Front panel for a shallow drawer in a tool cabinet, five to a cabinet. Datum: middle of the panel's outer face, level with the slides.

- Opening: frame edges at x = −311.6 and 310.4. Above the topmost of the five the frame begins at z = 40, and the pull of the drawer below reaches z = −42.
- Tray: 596.8 mm wide, underside at z = −28. It meets the panel's rear face with a 22 mm high lip along the bottom and 14 mm wide ears up to z = 15.
- Pull: an aluminium channel as long as the panel, pushed on from above. Its slot runs from y = −0.7 to 8.0 and its roof is at z = 34.5. The rear leg has 4.2 mm holes at x = ±152, z = 25, for 3.5 × 6.5 tapping screws driven from inside the drawer. No screw may show from the front.
- Load: a 200 N tug on the pull.
- 15,000 a year.

The pull needs something 8 mm thick to sit on and something to screw into, and a plain sheet edge offers neither. So the top of the panel is rolled back into an open hem, 8.04 mm deep overall, with a 12 mm rear leg. The pull's rear leg lies flat against it. Two 2.8 mm pilot holes go through the hem's leg only, and the visible face stays whole.

The panel is S235 steel, 1.52 mm thick, which gives the tapping screws more thread than thinner sheet would. At 15,000 a year a blanking die pays, followed by folding.

It is 609 mm wide, leaving about 6 to 7 mm to the frame on each side, and 62.5 mm high, from the tray's underside to the roof of the pull's slot. The lower edge is folded forward into a rib about 4 mm proud, which stiffens it. Behind the rib the rear face stays flat for the tray's lip and ears, which are spot-welded to it before powder coating.

The model, in OpenSCAD:

```openscad
// Left front.

$fn = 96;

BODY_T = 1.21;
FRONT_T = 1.52;
WIDTH = 1120;
POST = 38;
MULLION = 28;
MULLION_X = 114;
OPENING_X = WIDTH / 2 - POST;
// bank, left end, right end
BANKS = [["Wide", -OPENING_X, OPENING_X],
         ["Left", -OPENING_X, MULLION_X - MULLION / 2 + BODY_T],
         ["Right", MULLION_X + MULLION / 2 - BODY_T, OPENING_X]];
// size, bank, height
SIZES = [["Wide", "Wide", 111],
         ["Left", "Left", 64], ["Medium", "Left", 107],
         ["Right", "Right", 64], ["Deep", "Right", 185]];
FRONT_GAP = 7;
HEM = 7;
SLIDE_DROP = 36;  // from a drawer's top to its slides
CURL_R = 2.5;     // the front's top hem
CURL_LEG = 12;
CURL_W = 2 * (CURL_R + FRONT_T);
RIB_R = 1.25;
RIB_W = 2 * (RIB_R + FRONT_T);
PULL_T = 1.5;
PULL_PILOT = 2.8;
PULL_SCREW_DROP = 11;
PULL_SCREW_PITCH = 350;
eps = 0.01;

function row(table, key) = [for (r = table) if (r[0] == key) r][0];

function span(bank) = row(BANKS, bank)[2] - row(BANKS, bank)[1];

function front_width(bank) = round(span(bank) - 2 * FRONT_GAP);

function pull_screws(bank) =
    let (count = ceil(front_width(bank) / PULL_SCREW_PITCH))
    [for (i = [0 : count - 1]) (i - (count - 1) / 2) * floor(front_width(bank) / count)];

// points of a half circle about c, from angle a to angle b
function arc(c, r, a, b) =
    let (n = $fn / 2)
    [for (i = [0 : n]) let (w = a + (b - a) * i / n) c + r * [cos(w), sin(w)]];

size = "Left";

bank = row(SIZES, size)[1];
t = FRONT_T;
width = front_width(bank);
low = SLIDE_DROP - row(SIZES, size)[2];
high = SLIDE_DROP - PULL_T;
// the flat wall between the hems
bottom = low + RIB_R + t;
top = high - CURL_R - t;

module profile() {
    curl = [CURL_W / 2, top];
    rib = [t - RIB_W / 2, bottom];
    polygon(concat(
        arc(curl, CURL_R + t, 180, 0),
        [[CURL_W, top - CURL_LEG], [CURL_W - t, top - CURL_LEG]],
        arc(curl, CURL_R, 0, 180),
        // the rib along the lower edge
        arc(rib, RIB_R + t, 0, -180),
        [[t - RIB_W, bottom + HEM], [2 * t - RIB_W, bottom + HEM]],
        arc(rib, RIB_R, -180, 0)
    ));
}

// pilot holes through the leg of the top hem
module pilots() {
    for (x = pull_screws(bank))
        translate([x, CURL_W + eps, SLIDE_DROP - PULL_SCREW_DROP])
            rotate([90, 0, 0])
                cylinder(d = PULL_PILOT, h = t + 2 * eps);
}

difference() {
    rotate([90, 0, 90])
        linear_extrude(height = width, center = true)
            profile();
    pilots();
}
```
